This plate ties the gear side of an electric hand to its wrist and sets the gears' positions. Coordinates are (y, z): y from the wrist axis toward the back of the hand, z up from the wrist joint. Depth is measured from the two wrist lugs the plate lies against.

- Drive sleeve, 23.97 mm, passes through at (−5.8, 22) and aligns the plate.
- M3 screws enter the lugs at (−15.3, 8.7) and (6, 8.7). The wrist plate's top is at z = 5.
- Two 2 mm dowels, fixed in your plate at (−20.3, 22.7) and (8.2, 22.2), locate the gear housing and far cheek beyond.
- M2.5 screws from that side reach 3 mm into your plate at (−17.9, 29.7), (7.6, 29.6) and (7.3, 14.8).
- A 10 mm clutch nut turns about (−5.3, 39.2), starting at depth 2.7 mm.

About 100 N, half of a load hung on the fingers, passes through. 1,000 a year.

Position matters more than strength here: 100 N is little, but every gear centre is measured from the sleeve. The outline is laser-cut from 4 mm sheet. The sleeve's seat is then bored to 24 mm, and all other holes are drilled from it in one jig.

Four millimetres gives the M2.5 screws their full 3 mm of thread. The long dowel's hole leaves only 1 mm to the sleeve's bore, and a dowel is pressed in there, so I take 7075 and not a softer alloy. Dowel holes are reamed to 1.98 mm after drilling, since a drill alone cuts too wide for a press fit.

The bore's top is at z = 34 and the plate's edge at 34.5. That 0.5 mm sliver would foul the clutch nut, which comes down to 34.2, so a gap 10.8 mm wide opens the edge there.

The foot ends at z = 5.2, clear of the wrist plate, and the M3 holes are 3.2 mm. The sleeve can then settle the plate before its screws are tightened.

CAD program (FreeCAD, mm):

```python
"""Motor plate, lying flat: x and y here are the hand's y and z, and z is the depth from the wrist lugs."""

import math

import FreeCAD as App
import Part
from FreeCAD import Vector


def polar(r, angle, about=(0, 0)):
    return about[0] + r * math.cos(math.radians(angle)), about[1] + r * math.sin(math.radians(angle))


def bearing(a, b):
    return math.degrees(math.atan2(b[1] - a[1], b[0] - a[0]))


def distance(a, b):
    return math.hypot(b[0] - a[0], b[1] - a[1])


def crossing(a, ra, b, rb):
    """The point ra from a and rb from b, on the left of the line from a to b."""
    d = distance(a, b)
    return polar(ra, bearing(a, b) + math.degrees(math.acos((ra**2 + d**2 - rb**2) / (2 * ra * d))), a)


PIN_PRESS = 0.02  # off the hole of a dowel that is pressed in
LEAD_IN = 0.3  # chamfer at the mouth of a seat
CLEAR = {1.6: 1.8, 2: 2.2, 2.5: 2.7, 3: 3.2}
DRIVE = (-5.8, 22)
KNUCKLE = (12, 52.8)
PINION, WHEEL = (0.5, 19), (0.5, 50)  # module, teeth
LAY_PINION, SECTOR = (0.8, 10), (0.8, 45)
FIRST_CENTRES = PINION[0] * (PINION[1] + WHEEL[1]) / 2
SECOND_CENTRES = SECTOR[0] * (LAY_PINION[1] + SECTOR[1]) / 2
LAYSHAFT = crossing(DRIVE, FIRST_CENTRES, KNUCKLE, SECOND_CENTRES)
MOTOR_PLATE_T = 4
SLEEVE_D = 24
PLATE_TOP, MOTOR_PLATE_TOP = 5, 34.5
FOOT = PLATE_TOP + 0.2  # the plates hang on their screws, clear of the wrist plate
FOOT_SCREWS = [(-15.3, 8.7), (6, 8.7)]
MOTOR_PLATE_OUTLINE = [(-19, FOOT, 3.5), (10, FOOT, 2), (11.5, MOTOR_PLATE_TOP, 3), (-26.5, MOTOR_PLATE_TOP, 1.5), (-26.5, 21.2, 1), (-23.3, 19.7, 1), (-19.6, 11.5, 4)]
CLUTCH_GAP = 10.8  # in the top of the motor plate, for the clutch nut
CASE_SCREWS = [(-17.9, 29.7), (7.6, 29.6), (7.3, 14.8)]
LONG_DOWEL = (8.2, 22.2)
SHORT_DOWEL = (-20.3, 22.7)
DOWEL_D = 2


def outline(nodes):
    """A face, anticlockwise through rounded corners (x, y, r)."""
    arcs = []
    for before, node, after in zip(nodes[-1:] + nodes[:-1], nodes, nodes[1:] + nodes[:1]):
        corner, r = Vector(node[0], node[1], 0), node[2]
        u = (Vector(before[0], before[1], 0) - corner).normalize()
        v = (Vector(after[0], after[1], 0) - corner).normalize()
        half = u.getAngle(v) / 2
        back = r / math.tan(half)
        middle = corner + (u + v).normalize() * (r / math.sin(half) - r)
        arcs.append((corner + u * back, middle, corner + v * back))
    edges = []
    for arc, following in zip(arcs, arcs[1:] + arcs[:1]):
        edges.append(Part.Arc(*arc).toShape())
        edges.append(Part.LineSegment(arc[2], following[0]).toShape())
    return Part.Face(Part.Wire(edges))


def holes(places, d):
    return [Part.makeCylinder(d / 2, MOTOR_PLATE_T, Vector(x, y, 0)) for x, y in places]


def seats(places, d, z):
    """Cutters for reamed holes through the plate, with a lead-in at its upper face z."""
    lead_ins = [Part.makeCone(d / 2, d / 2 + LEAD_IN, LEAD_IN, Vector(x, y, z - LEAD_IN)) for x, y in places]
    return holes(places, d) + lead_ins


plate = outline(MOTOR_PLATE_OUTLINE).extrude(Vector(0, 0, MOTOR_PLATE_T))
plate = plate.cut(holes([DRIVE], SLEEVE_D)[0])
gap_corner = Vector(LAYSHAFT[0] - CLUTCH_GAP / 2, MOTOR_PLATE_TOP - CLUTCH_GAP / 2, 0)
plate = plate.cut(Part.makeBox(CLUTCH_GAP, CLUTCH_GAP, MOTOR_PLATE_T, gap_corner))

cutters = seats([SHORT_DOWEL, LONG_DOWEL], DOWEL_D - PIN_PRESS, MOTOR_PLATE_T)
for places, d in ((FOOT_SCREWS, CLEAR[3]), (CASE_SCREWS, 2.5)):
    cutters += holes(places, d)
for cutter in cutters:
    plate = plate.cut(cutter)

result = plate.removeSplitter()
Part.show(result)
```
